- The sliding part of a two-position air valve, moved by air on either end and held by seal friction in between.
- Datum: front stop at 0; the rear stop is at 42 mm. Both end chambers are 6.5 mm across.
- Six fixed O-rings, 6 × 1.2, in an 8.2 mm bore at 4.75, 11.25, 17.75, 24.25, 30.75 and 37.25.
- Ports between them at 8 (exhaust), 14.5 (outlet A), 21 (supply), 27.5 (outlet B) and 34 (exhaust), through windows 3.2 mm long in guides of 6.3 mm bore.
- At the front stop supply feeds B and A exhausts; at the rear stop the reverse.
- Must shift with 3 bar; sees 7 bar. Friction is estimated at 1.35 N per ring in contact.
- Clean, unlubricated air, greased seals. 140,000 a year.

A round part with rubber sliding on it suits turning: aluminium 6061-T6 from 7 mm bar, hard anodised against wear.

The lands are 6.15 mm across. They squeeze the 1.2 mm cords to 1.025 mm, about 15 %, and leave 0.075 mm a side in the guides. As pistons they give 29.7 mm² × 0.3 MPa = 8.9 N at 3 bar, against about 5.4 N from the four rings in contact.

A length of 39 mm leaves a 3 mm stroke. The middle land is 5.6 mm long and the outer ones 8.8 mm. At either stop a full-diameter land reaches at least 0.6 mm past the centre of every ring that must seal. Each edge ramps down by 0.2 mm over 0.45 mm, so it enters a ring without cutting it.

The necks are 3.6 mm, for air. Short 3.6 mm ends touch the stops and leave the piston faces open to pressure.

The weak point is flow: at each stop the land clears the window's edge by only 0.3 mm.

The part in build123d (millimetres):

```python
"""Spool. Its ends are the pistons: 8.9 N at 3 bar, against 5.4 N of friction in four greased rings.

z runs rearward from the spool's middle, which lies 19.5 mm behind the front stop when the spool rests there.
PORT_YS, SEAL_YS, BORE_END and SPOOL_Y count from 25 mm ahead of that stop: take off 25 for the brief's positions.
"""

from build123d import *

PORT_PITCH = 6.5
PORT_YS = dict(zip((5, 4, 1, 2, 3), (33 + PORT_PITCH * k for k in range(5))))
SEAL_YS = [PORT_YS[5] + PORT_PITCH * (k - 0.5) for k in range(6)]
BORE_END = 67
STROKE = 3
SPOOL_L, LAND, NECK, LAP, RAMP = 39, 6.15, 3.6, 0.6, (0.2, 0.45)  # ramp: depth and length at each land's edge
SPOOL_Y = BORE_END - STROKE - SPOOL_L / 2


def turned(*steps, bore=0):
    """A round piece about z from steps (diameter, z0, z1), given from below."""
    with BuildPart() as piece:
        with BuildSketch(Plane.XZ):
            rim = [(d / 2, z) for d, *zs in steps for z in zs]
            Polygon((bore / 2, rim[0][1]), *rim, (bore / 2, rim[-1][1]), align=None)
        revolve(axis=Axis.Z)
    return piece.part


def spool_lands():
    """z0, z1 of the three lands, ramps included: at either stop, a land laps each ring that is to seal."""
    lap, end = LAP + RAMP[1], SPOOL_L / 2 - 0.5
    middle, outer = SPOOL_Y - SEAL_YS[2] + lap, SEAL_YS[4] - SPOOL_Y - lap
    return [(-end, -outer), (-middle, middle), (outer, end)]


edge, ramp = LAND - 2 * RAMP[0], RAMP[1]
lands = [step for a, b in spool_lands() for step in ((NECK, a), (edge, a), (LAND, a + ramp, b - ramp), (edge, b), (NECK, b))]

result = turned((NECK, -SPOOL_L / 2), *lands, (NECK, SPOOL_L / 2))
```
